A bought hand winch for 50 mm strap needs a seat at the end of a lifting beam. It rests on a 35 mm square tube that runs along the beam; take that tube's axis and top face as datum.

Across the beam, the winch's base runs from -42 to 125 and is 96 wide. Two M8 bolts come up from below at 32 and 100. The nuts on its shafts stick out sideways and reach down to 62 above the tube's top. The strap comes off the drum beyond the base, and must pass down with its 68 mm wide hook still on. End plates with two of the strap's guide bars close the seat at -45 and 165. The third bar, 12 mm round and 74 long, is welded to the seat along the edge where the strap goes down, because loaded webbing must not run over the edge of a sheet. The strap can pull down with 4.4 kN at about 170. Rain runs in. Eighty a year.

The strap pulls far to one side of the tube, about 150 mm beyond its edge, which makes 670 Nm. A flat 3 mm plate 110 wide would see about 4,000 MPa. Folding up both long edges by 55 mm turns the same sheet into a channel that takes it at about 140 MPa, so mild steel S235 is enough. The sides end 7 mm below the winch's nuts.

The tray is 110 wide. After the bends that leaves 98 mm of flat floor for the 96 mm base. Its length of 210 mm fills the space between the end plates, which are welded on.

Beyond the winch the floor is cut away, 74 wide and 38 long, open to the end. The hook passes through with 3 mm on each side, and rain drains there too. The round bar on the inner edge takes 12 mm of the length and leaves 26 mm for the hook, which is 19 mm thick at its nose. Two 9 mm holes take the bolts. Everything is laser-cut in the flat and folded twice.

The model, in build123d:

```python
"""Winch tray. The origin is the middle of its underside: level with the tube's top, and 60 mm from the tube's axis toward the strap (+y)."""

from build123d import *

X, Y, Z = Vector(1, 0, 0), Vector(0, 1, 0), Vector(0, 0, 1)
CUT = Mode.SUBTRACT
REEL_W = 110
REEL_T = 3
REEL_H = 55
REEL_FROM = -45
REEL_TO = 165
WINCH_BOLTS_Y = (32, 100)
GUIDE_LENGTH = 74
GATE_Y = 127


def place(at, z=Z, x=None):
    """A place whose z axis points along z."""
    z = Vector(z)
    return Location(Plane(origin=at, z_dir=z, x_dir=x or (X if abs(z.X) < 0.9 else Y)))


def rod(d, start, end, mode=Mode.ADD):
    way = Vector(end) - Vector(start)
    with Locations(place(start, way.normalized())):
        Cylinder(d / 2, way.length, align=(Align.CENTER, Align.CENTER, Align.MIN), mode=mode)


def folded(points, t, plane, length):
    """Sheet folded along the outside corners given, turning left, with an inside radius of one thickness; centred on the plane."""
    ways = [(Vector(b) - Vector(a)).normalized() for a, b in zip(points, points[1:])]
    lefts = [Vector(-w.Y, w.X) for w in ways]
    shifts = [lefts[0], *(a + b for a, b in zip(lefts, lefts[1:])), lefts[-1]]
    inner = [Vector(p) + s * t for p, s in zip(points, shifts)]
    with BuildSketch(plane) as section:
        Polygon(*points, *((p.X, p.Y) for p in reversed(inner)), align=None)
        for k, (a, b) in enumerate(zip(ways, ways[1:]), 1):
            radii = (2 * t, t) if a.cross(b).Z > 0 else (t, 2 * t)
            for corner, r in zip((Vector(points[k]), inner[k]), radii):
                fillet(section.vertices().sort_by_distance(corner)[0], r)
    extrude(section.sketch, length / 2, both=True)


def channel(w, h, t, plane, length):
    folded([(-w / 2, h), (-w / 2, 0), (w / 2, 0), (w / 2, h)], t, plane, length)


REEL_MID = (REEL_FROM + REEL_TO) / 2

with BuildPart() as tray:
    channel(REEL_W, REEL_H, REEL_T, Plane.XZ, REEL_TO - REEL_FROM)
    for y in WINCH_BOLTS_Y:
        rod(9, (0, y - REEL_MID, 0), (0, y - REEL_MID, REEL_T), CUT)
    with BuildSketch():
        with Locations((0, GATE_Y - REEL_MID)):
            Rectangle(GUIDE_LENGTH, REEL_TO - GATE_Y, align=(Align.CENTER, Align.MIN))
    extrude(amount=REEL_T, mode=CUT)

result = tray.part
```
